The starboard tail fin of a delivery drone leans outward from a boom and carries a moving surface with its servo.

Datum: boom axis for distances r along the fin, fin's leading edge for y; mm.
- Root socket: ends at r 49, chord 170, with a 6.4 hole at y 100 and the servo's lead at y 59.
- Carbon tube, 10/8, stands out of it at y 30, as far as r 345.
- Moving surface: r 63 to 433, hinge at y 110, nose radius 7 to 4, ±25°. It turns on a 2 mm rod in bushes 3 across and 5 long. The rod is drawn out at the tip, where its end is bent 11 forward.
- Servo: 32 × 36 × 15, output at r 110, y 50, arm on the lower face.
- Tip: closed by a removable plate; r at most 500.
- Air load 16 N, about 200 out from the root.
- Rain, −10 to 40 °C. 20 a year.

The tube bears the bending: 16 N × 196 = 3.1 N m, over 58 mm³, is 54 MPa at the root. The fin itself can be a thin sintered PA12 shell, with a 0.8 skin and five 1 mm ribs.

It runs from r 49 to 454, with its chord falling from 170 to 142. The section is symmetrical and 12 per cent thick, about 20 at the root, so the servo sits almost flush in a pocket open to the lower face.

The tube's bore is 10.3 and the shell is glued at its root alone, free to grow along the carbon in heat. A 6 mm peg at the root stops it twisting on the round tube.

Bush seats lie at both ends of the cut-out for the moving surface. A knuckle at mid-length, backed by a rib, steadies the long rod. At the tip, a pocket takes the rod's end and two pilot holes take the closing plate. A hole there also lets the powder out.

The part in CadQuery (millimetres):

```python
"""Fin starboard."""

import math
import cadquery as cq

SKIN = 0.8
SLIDE = 0.3  # play of a shell on its carbon tube: nylon grows with heat, so each shell is fast at one station and slides on the rest
TRAILING_EDGE = 1.4
NOSE_EXTRA, NOSE_SHARE = 0.15, 0.15  # the skin thickens round the leading edge
ROOT_CHORD = 310
RIB = 1
END_RIB = 1.5
COLLAR = 8
SURFACE_SPAN, SURFACE_END, SURFACE_GAP = 370, 21, 1  # length; from the tip; play all round
HINGE_ROD_L = 399
KNUCKLE = 8
HINGE_BORE, HINGE_END_PLAY = 2.4, 2.5  # the nylon shrinks along the rod in frost
HINGE_BUSH = (3, 2.03, 5)
BUSH_SEAT = 3.2
HINGE_HOOK, HINGE_BEND = 11, 3  # the rod's bent end lies under the tip's plate, and is the grip to draw it
SERVO_Y = 50  # output axis behind the leading edge, in wing and fin
SERVO_L, SERVO_W, SERVO_T, SERVO_AXIS, SERVO_ARM_X = 32, 36, 15, 9, 4  # a 15 mm wing servo
SERVO_LUGS = ((-36, 3), (-36, -21), (4, -21))
FIN_ROOT = 49
FIN_TIP = 454
FIN_CHORDS, FIN_DEPTH = (170, 142), 0.12
FIN_SPAR_Y, FIN_SPAR, FIN_SPAR_X = 30, (10, 8), (17, 345)
FIN_RIBS, FIN_TIP_SCREWS = (135, 190, 247, 335, 395), ((30, 0), (85, 0))
RUDDER_X = FIN_TIP - SURFACE_END - SURFACE_SPAN
RUDDER_HINGE = (110, 0)
RUDDER_NOSE = (7, 4)
TAIL_HORN_X, TAIL_SERVO_Z = 114, -4
FIN_PEG_Y = 100
FIN_LEAD_Y = SERVO_Y + SERVO_AXIS
PILOT_22 = 1.7
PORT, UP = cq.Vector(1, 0, 0), cq.Vector(0, 0, 1)


def about(middle, size):
    return middle - size / 2, middle + size / 2


def block(xs, ys, zs):
    """A box between limits."""
    limits = (xs, ys, zs)
    return cq.Workplane().box(*(abs(b - a) for a, b in limits)).translate(tuple(sum(pair) / 2 for pair in limits))


def rounds(points, way, diameter, length):
    """Bosses or holes that start at the points and run along the way."""
    return cq.Workplane().newObject(
        [cq.Solid.makeCylinder(diameter / 2, length, cq.Vector(*point), way) for point in points])


def lead_in(point, way, diameter):
    """Chamfer at the mouth of a bore."""
    return cq.Workplane(obj=cq.Solid.makeCone(diameter / 2 + 0.5, diameter / 2 - 0.1, 0.6, cq.Vector(*point), way))


def fin_chord(x):
    return FIN_CHORDS[0] + (FIN_CHORDS[1] - FIN_CHORDS[0]) * (x - FIN_ROOT) / (FIN_TIP - FIN_ROOT)


def skin_z(chord, y, side):
    """Height of the upper (1) or lower (-1) skin of a symmetric NACA four-digit section."""
    u = y / chord
    half = 5 * FIN_DEPTH * chord * (0.2969 * u ** 0.5 - 0.126 * u - 0.3516 * u ** 2 + 0.2843 * u ** 3 - 0.1036 * u ** 4)
    return side * (half + u * TRAILING_EDGE / 2)


def aerofoil(x, wall=0):
    """The section at a station; with a wall, the room inside it."""
    chord = fin_chord(x)

    def point(t):
        y = chord * (1 - math.cos(math.pi * t)) / 2
        return cq.Vector(x, y, skin_z(chord, y, math.copysign(1, t)))

    def inside(t):
        along = (point(t + 0.001) - point(t - 0.001)).normalized()
        return point(t) + cq.Vector(0, along.z, -along.y) * (wall + NOSE_EXTRA * math.exp(-(t / NOSE_SHARE) ** 2))

    skins = []
    for side in (1, -1):
        points = [inside(side * 0.87 * k / 10) if wall else point(side * k / 10) for k in range(11)]
        ways = [cq.Vector(0, 0, (points[1] - points[0]).z), (points[-1] - points[-2]) * (0.75 if wall else 0.3)]
        skins.append(cq.Edge.makeSpline(points, ways, parameters=list(range(11)), scale=False))
    back = cq.Edge.makeLine(skins[0].endPoint(), skins[1].endPoint())
    return cq.Wire.assembleEdges([skins[0], back, skins[1]])


def ruled_loft(wires):
    return cq.Workplane(obj=cq.Solid.makeLoft(wires, True))


def rib_web(x):
    """A rib's web with its lightening and cable hole, to be taken out of the shell's room."""
    y, length = FIN_LEAD_Y + 6, 46
    chord = fin_chord(x)
    height = 0.55 * (skin_z(chord, y, 1) - skin_z(chord, y, -1))
    return (
        cq.Workplane("YZ", origin=(x, 0, 0))
        .moveTo(ROOT_CHORD / 2, 0).rect(ROOT_CHORD + 10, 80)
        .moveTo(y, 0).slot2D(length, height)
        .extrude(RIB)
    )


def cove(start, hinge, noses, wall=0):
    """The cut-out in which a control surface swings."""
    ends = []
    for x, nose in zip((start - SURFACE_GAP - wall, start + SURFACE_SPAN + SURFACE_GAP + wall), noses):
        radius, lip = nose + SURFACE_GAP + wall, -0.45 * nose - wall
        high = math.sqrt(radius ** 2 - lip ** 2)
        ends.append(
            cq.Workplane("YZ", origin=(x, *hinge))
            .moveTo(lip, high)
            .threePointArc((-radius, 0), (lip, -high))
            .lineTo(lip, -45).lineTo(140, -45).lineTo(140, 45).lineTo(lip, 45)
            .close()
            .val()
        )
    return ruled_loft(ends)


def hinge_bearings(body, start, hinge, noses):
    """The middle knuckle, which a rib backs, the bore for the hinge rod from the tip inward, and the bushes' seats."""
    middle, tip = start + SURFACE_SPAN / 2, start + SURFACE_SPAN + SURFACE_END
    return (
        body
        .union(block(about(middle, KNUCKLE), (hinge[0] - sum(noses) / 2 - SURFACE_GAP - 0.5, hinge[0]), about(hinge[1], 5)))
        .union(rounds([(middle - KNUCKLE / 2, *hinge)], PORT, 7, KNUCKLE))
        .cut(rounds([(tip, *hinge)], -PORT, HINGE_BORE, HINGE_ROD_L + HINGE_END_PLAY))
        .cut(rounds([(start - SURFACE_GAP, *hinge)], -PORT, BUSH_SEAT, HINGE_BUSH[2]))
        .cut(rounds([(start + SURFACE_SPAN + SURFACE_GAP, *hinge)], PORT, BUSH_SEAT, HINGE_BUSH[2]))
        .cut(hook_pocket(tip, hinge))
    )


def hook_pocket(tip, hinge, wall=0):
    """The pocket for the hinge rod's bent end; with a wall, what stands round it."""
    rod, bend = [
        block((tip - depth - wall, tip), (hinge[0] - reach - wall, hinge[0]), about(hinge[1], HINGE_BORE + 0.2 + 2 * wall))
        for depth, reach in ((HINGE_BORE, HINGE_HOOK + 2), (HINGE_BORE + HINGE_BEND, HINGE_BEND + 1))
    ]
    return rod.union(bend)


def servo_pocket(at, wall=0):
    """The pocket of a servo whose case lies behind its axis; with a wall, what stands round it."""
    ys = (-SERVO_AXIS - 0.5 - wall, SERVO_W - SERVO_AXIS + 0.5 + wall)
    lugs = [(x, -y, 1) for x, y in SERVO_LUGS]
    pocket = (
        block((-SERVO_L - 9 - wall, 9 + wall), ys, (-20, 1 + wall))
        .union(block((-SERVO_L - 0.5 - wall, 0.5 + wall), ys, (-20, SERVO_T / 2 + 0.5 + wall)))
        .union(block((0, 9 + wall), about(0, 13 + 2 * wall), (-20, SERVO_T / 2 + 0.5 + wall)))
        .union(rounds(lugs, UP, *((6, 10.5) if wall else (PILOT_22, 9))))
    )
    if not wall:
        pocket = pocket.union(rounds([(-SERVO_L, SERVO_AXIS, 1.5)], -PORT, 10, 12))  # passes the lead's plug
    return pocket.translate(at)


TAIL_SERVO = (TAIL_HORN_X - SERVO_ARM_X, SERVO_Y, TAIL_SERVO_Z)


def make_fin_port():
    room = ruled_loft([aerofoil(x, SKIN) for x in (FIN_ROOT + END_RIB, FIN_TIP - END_RIB)])
    room = room.cut(cove(RUDDER_X, RUDDER_HINGE, RUDDER_NOSE, RIB))
    for x in FIN_RIBS:
        room = room.cut(rib_web(x))
    room = (
        room
        .cut(rounds([(x, FIN_SPAR_Y, 0) for x in (FIN_ROOT, *FIN_RIBS[:4])], PORT, FIN_SPAR[0] + 2.6, COLLAR))
        .cut(servo_pocket(TAIL_SERVO, RIB))
        .cut(rounds([(RUDDER_X, *RUDDER_HINGE)], -PORT, 7, 13))
        .cut(rounds([(FIN_TIP, *RUDDER_HINGE)], -PORT, 6, SURFACE_END))
        .cut(hook_pocket(FIN_TIP, RUDDER_HINGE, RIB))
        .cut(rounds([(FIN_TIP, *at) for at in FIN_TIP_SCREWS], -PORT, 6, 9.5))
    )

    fin = (
        ruled_loft([aerofoil(x) for x in (FIN_ROOT, FIN_TIP)])
        .cut(room)
        .cut(cove(RUDDER_X, RUDDER_HINGE, RUDDER_NOSE))
    )
    fin = hinge_bearings(fin, RUDDER_X, RUDDER_HINGE, RUDDER_NOSE)
    return (
        fin
        .cut(servo_pocket(TAIL_SERVO))
        .cut(rounds([(FIN_ROOT, FIN_SPAR_Y, 0)], PORT, FIN_SPAR[0] + SLIDE, FIN_SPAR_X[1] - FIN_ROOT + 1))
        .cut(lead_in((FIN_ROOT, FIN_SPAR_Y, 0), PORT, FIN_SPAR[0] + SLIDE))
        .cut(rounds([(FIN_ROOT, FIN_LEAD_Y, -2)], PORT, 10, END_RIB))
        .union(rounds([(FIN_ROOT, FIN_PEG_Y, 0)], -PORT, 6, 5))
        .cut(rounds([(FIN_TIP, FIN_LEAD_Y, 0)], -PORT, 9, END_RIB))  # powder drain
        .cut(rounds([(FIN_TIP, *at) for at in FIN_TIP_SCREWS], -PORT, PILOT_22, 8))
    )


part = make_fin_port()

result = part.mirror("YZ")
```
